A direct-drive motor turns the index table of a wafer grinder, and this piece holds it at the bottom of a well in the iron base, in line with the table's bearing. With the pad's face as zero, the base offers a machined pad of 370 mm diameter with a 150 mm bore; the motor, 300 mm across, has a flat foot with a 104 mm centring bore and six M10 threads on a 270 mm circle, and may stand up to 30 mm above the pad; a slip ring hangs below from a face at −5 mm by two M6 screws on a 124 mm circle, and its 92 mm neck passes up through the middle. The motor's peak torque is 450 N·m, the well can get damp, the seat must be fixed from above with the motor already on it, and 30 are needed a year.

The seat has to keep motor, base and table on one axis, so both pilots belong to one turned piece. Below, a 149.96 mm pilot enters the base by 5 mm; above, one of 103.96 mm enters the motor by 5 mm. The 96 mm bore leaves 2 mm round the slip ring's neck.

The plate is 350 mm across and 25 mm thick. That is wider than the motor, so three sunk M8 screws on a 326 mm circle can be reached beside it. At 450 N·m each takes 450 / (3 × 0.163) = 920 N, which friction between seat and pad can carry. The motor's six M10 screws come from below, with their heads in counterbores so that the seat can lie flat on the pad. These are 11 mm deep, because a head may itself be 10 mm high: at a depth of 10 mm nothing is left over, and a counterbore 0.1 mm too shallow puts the head on the pad, and the seat rocks. 14 mm of plate stays between head and motor, and a screw 25 mm long goes 11 mm into its thread. The slip ring's two M6 threads are in the lower pilot's end face.

C45 is stiff and turns well; nickel plating keeps rust off the fits.

The part in build123d (millimetres):

```python
"""Index motor seat."""

import math
from build123d import *

ADD, CUT = Mode.ADD, Mode.SUBTRACT
X, Y, Z = Vector(1, 0, 0), Vector(0, 1, 0), Vector(0, 0, 1)
PITCH = {3: 0.5, 4: 0.7, 5: 0.8, 6: 1, 8: 1.25, 10: 1.5, 12: 1.75, 16: 2, 20: 2.5}
CLEAR = {3: 3.4, 4: 4.5, 5: 5.5, 6: 6.6, 8: 9, 10: 11, 12: 13.5, 16: 17.5, 20: 22}
HEAD = {3: 5.5, 4: 7, 5: 8.5, 6: 10, 8: 13, 10: 16, 12: 18, 16: 24, 20: 30}


class Bevel(float):
    """A chamfer, in the place of a corner's radius."""


LEAD_IN = Bevel(1)


def datum(origin, x_dir, z_dir):
    return Location(Plane(origin, x_dir=x_dir, z_dir=z_dir))


def spot(at, point=(0, 0, 0)):
    return (at * Pos(Vector(point))).position


def heading(at, way):
    return spot(at, way) - at.position


def polar(r, angle):
    return r * math.cos(math.radians(angle)), r * math.sin(math.radians(angle))


def on_circle(d, count, z, start=0):
    return [(*polar(d / 2, start + 360 * k / count), z) for k in range(count)]


def outline(corners):
    """A polygon of corners (u, v), (u, v, radius) or (u, v, Bevel)."""
    with BuildSketch() as sketch:
        Polygon(*[c[:2] for c in corners], align=None)
        for c in corners:
            if len(c) > 2 and c[2]:
                (chamfer if isinstance(c[2], Bevel) else fillet)(sketch.vertices().sort_by_distance((c[0], c[1], 0))[0], c[2])
    return sketch.sketch


def turned(corners, mode=ADD):
    """Revolves a section of corners (r, z) about z."""
    revolve(Plane.XZ * outline(corners), Axis.Z, mode=mode)


def drill(spots, way, d, start, end, pointed=False):
    with Locations(*[Plane(Vector(p) + way * end, z_dir=way).location for p in spots]):
        Cylinder(d / 2, end - start, align=(Align.CENTER, Align.CENTER, Align.MAX), mode=CUT)
        if pointed:
            Cone(d / 2, 0, 0.3 * d, align=(Align.CENTER, Align.CENTER, Align.MIN), mode=CUT)


def thread(d, a, b, male=False, pitch=None):
    return {"male": male, "d": d, "pitch": pitch or PITCH[d], "from": [round(v, 3) for v in a], "to": [round(v, 3) for v in b]}


class Screws:
    """A pattern of cap screws: the heads bear at spots, the shanks point along way and pass through grip before their thread."""
    def __init__(self, d, length, grip, spots, way=-Z):
        self.d, self.length, self.grip, self.spots, self.way = d, length, grip, spots, way

    def moved(self, at):
        return Screws(self.d, self.length, self.grip, [spot(at, p) for p in self.spots], heading(at, self.way))

    def clear(self, sink=0):
        drill(self.spots, self.way, CLEAR[self.d], 0, self.grip)
        if sink:
            drill(self.spots, self.way, HEAD[self.d] + (1 if self.d < 8 else 2), -sink, 0)

    def tap(self, through=0):
        drill(self.spots, self.way, self.d, self.grip, self.grip + through if through else self.length + 3 * PITCH[self.d])

    def threads(self):
        return [thread(self.d, Vector(p) + self.way * self.grip, Vector(p) + self.way * (self.length + 2 * PITCH[self.d])) for p in self.spots]


def stock_length(least):
    return next(n for n in (6, 8, 10, 12, 16, 20, 25, 30, 35, 40, 45, 50, 55, 60, 65, 70, 80, 90, 100) if n >= least)


class Rotary:
    """A hollow direct drive or geared actuator: the base lies on z = 0, the load on the face at z = high."""
    def __init__(self, name, d, high, bore, face, face_circle, base_circle, count, screw):
        self.name, self.d, self.high, self.bore, self.face = name, d, high, bore, face
        self.face_circle, self.base_circle, self.count, self.screw = face_circle, base_circle, count, screw

    def base_screws(self, grip):
        return Screws(self.screw, stock_length(grip + self.screw), grip, on_circle(self.base_circle, self.count, -grip, 180 / self.count), Z)

    def face_screws(self, grip):
        return Screws(self.screw, stock_length(grip + self.screw), grip, on_circle(self.face_circle, self.count, self.high + grip, 180 / self.count))

    @property
    def plug(self):
        return datum((0, self.d / 2 + 3, self.high / 4), X, Y)


INDEX_MOTOR = Rotary("Index motor", 300, 200, 104, 240, 200, 270, 6, 10)
WELL_FLOOR = -405
SEAT_T = 25
HUB_BORE = 96
SEAT_PILOT = 150
PILOT = 5
SLIP_FACE = WELL_FLOOR - PILOT
SLIP_SCREWS = Screws(6, 20, 8, on_circle(124, 2, SLIP_FACE - 8), Z)


def seat_screws(motor):
    return Screws(8, 30, 16, on_circle(motor.d + 26, 3, 16, 0))


def motor_seat(motor, middle):
    """middle: the section between the top face and the underside."""
    with BuildPart() as seat:
        turned([(motor.d / 2 + 25, 0, LEAD_IN), (motor.d / 2 + 25, SEAT_T, LEAD_IN), *middle])
        seat_screws(motor).clear(SEAT_T)
        motor.base_screws(14).moved(Pos(0, 0, SEAT_T)).clear(SEAT_T)  # counterbores 11 deep, for heads up to 10 high
    return seat.part


upper, lower, top = INDEX_MOTOR.bore / 2 - 0.02, SEAT_PILOT / 2 - 0.02, SEAT_T + PILOT
with BuildPart() as seat:
    add(motor_seat(INDEX_MOTOR, [(upper, SEAT_T), (upper, top, LEAD_IN), (HUB_BORE / 2, top), (HUB_BORE / 2, -PILOT), (lower, -PILOT, LEAD_IN), (lower, 0)]))
    SLIP_SCREWS.moved(Pos(0, 0, -WELL_FLOOR)).tap()

result = seat.part
```
